A gearmotor on top of a deck steers a wheel below it. The part wanted sits on the motor's shaft and drives the steering gear.

- Shaft: 16 mm, standing 23.5 mm past its shoulder, with a 5 x 5 mm key 19.5 mm long and an M8 thread in its end for a washer and screw.
- Steering gear: 100 teeth, module 2, 20 degrees, axis 120 mm away. Its teeth lie 5 to 25 mm from the shaft's shoulder.
- It is fitted to the motor on the bench, and must then pass a 50 mm hole in the deck.
- Torque: 30 N m, 60 N m at peak, in both directions.
- Greased, in a guarded space. Four to a machine, 40 a year.

The 120 mm centre distance leaves a 20 mm pitch radius, so 20 teeth of module 2. That count needs no undercut, and the 44 mm tip circle passes the deck's hole with 3 mm all round.

The pinion is 24 mm long, half a millimetre more than the shaft's end, so the washer clamps it against the shoulder. Of that length 19 mm meshes. At 60 N m the tooth force is 3 kN, and bending is 3,000 / (19 x 2 x 0.32) = 247 MPa. I use C45, hobbed and induction-hardened, because these teeth meet five times as often as the gear's.

The keyway runs right through, so it can be broached. It lies under a tooth, where 7.2 mm of steel remains down to the root circle. The key presses on the hub with about 190 MPa at peak torque.

CAD program (FreeCAD, mm):

```python
"""Steering pinion."""

import math

import FreeCAD as App
import Part
from FreeCAD import Vector


def sin(degrees):
    return math.sin(math.radians(degrees))


def cos(degrees):
    return math.cos(math.radians(degrees))


def polar(radius, angle):
    return Vector(radius * cos(angle), radius * sin(angle), 0)


MODULE = 2
PINION_TEETH = 20
PINION_W = 24
BACKLASH = 0.12
STEER_SHAFT = 16
KEY_W = 5


def teeth(count):
    """The outline of a spur gear of 20 degrees, with a tooth on +x."""
    pitch = MODULE * count / 2
    base, tip, root = pitch * cos(20), pitch + MODULE, pitch - 1.25 * MODULE

    def unroll(r):
        a = math.acos(base / r)
        return math.degrees(math.tan(a) - a)

    def half(r):
        return math.degrees((math.pi * MODULE / 2 - BACKLASH) / 2 / pitch) + unroll(pitch) - unroll(max(r, base))

    def at(r, side, turn):
        return polar(r, turn + side * half(r))

    low, edges = max(base, root), []
    middle = (2 * low + tip) / 3
    for k in range(count):
        turn = k * 360 / count
        if low > root:
            edges.append(Part.LineSegment(at(root, -1, turn), at(low, -1, turn)).toShape())
        edges.append(Part.Arc(at(low, -1, turn), at(middle, -1, turn), at(tip, -1, turn)).toShape())
        edges.append(Part.LineSegment(at(tip, -1, turn), at(tip, 1, turn)).toShape())
        edges.append(Part.Arc(at(tip, 1, turn), at(middle, 1, turn), at(low, 1, turn)).toShape())
        if low > root:
            edges.append(Part.LineSegment(at(low, 1, turn), at(root, 1, turn)).toShape())
        edges.append(Part.LineSegment(at(root, 1, turn), at(root, -1, (k + 1) * 360 / count)).toShape())
    return Part.Face(Part.Wire(edges))


KEYWAY_TO = STEER_SHAFT / 2 + 2.3  # DIN 6885 key 5 x 5


def make_steering_pinion():
    pinion = teeth(PINION_TEETH).extrude(Vector(0, 0, PINION_W))
    bore = Part.makeCylinder(STEER_SHAFT / 2, PINION_W + 2, Vector(0, 0, -1))
    keyway = Part.makeBox(KEYWAY_TO, KEY_W, PINION_W + 2, Vector(0, -KEY_W / 2, -1))
    return pinion.cut(bore).cut(keyway)


result = make_steering_pinion()
Part.show(result)
```
